Background: a tall box column twists when the machine it belongs to brakes. Three plates inside, at different heights, keep its section square. Design that plate; we need 180 a year.

Requirements:
- Column inside: 700 x 520 mm, corners with 12 mm inside radius.
- The column comes as two bent channels that meet halfway along the 700 mm sides. The plate is fixed in the first channel while it lies open. The second then closes over it, and the inside can't be reached again.
- The 520 mm between a channel's flanges may come out about 1 mm narrow.
- Twisting moment in the column: 6.5 kN m.
- Ten leads run up the column's axis in a bundle of about 120 x 50 mm. Keep 250 mm free around the axis for pulling them through.

The plate has to hold four walls at right angles and let the leads pass. A flat piece of 10 mm S235, laser-cut and fillet-welded into the first channel, is enough.

It measures 700 x 518.5 mm. The 1.5 mm of play lets it drop between flanges that are bent slightly narrow, and the fillet welds close the gap. In the long direction it fills the column, so its free end also backs up the second channel's web, to which it can't be welded.

The corners are clipped by 30 mm. That clears the 12 mm bends without a matching radius.

A 320 mm hole in the middle gives the leads more than the 250 mm asked for. It still leaves a band 99 mm wide at the narrowest place, so the plate remains a stiff frame.

CAD program (OpenSCAD, mm):

```openscad
// Column diaphragm.

$fn = 360;

FIT_UP = 1.5;  // room for the diaphragm between the column's bent flanges, which its fillet welds close
COLUMN_W = 720;
COLUMN_D = 540;
WALL = 10;
FOOT_OPENING = 420;
DIAPHRAGM_CLIP = 30;
w = COLUMN_W;
h = COLUMN_D;
hole = FOOT_OPENING - 100;
eps = 0.01;

module clipped_rectangle(x, y, clip) {
    hull() {
        square([x - 2 * clip, y], center = true);
        square([x, y - 2 * clip], center = true);
    }
}

module plate() {
    difference() {
        linear_extrude(WALL)
            clipped_rectangle(w - 2 * WALL, h - 2 * WALL - FIT_UP, DIAPHRAGM_CLIP);
        translate([0, 0, -eps])
            cylinder(d = hole, h = WALL + 2 * eps);
    }
}

plate();
```
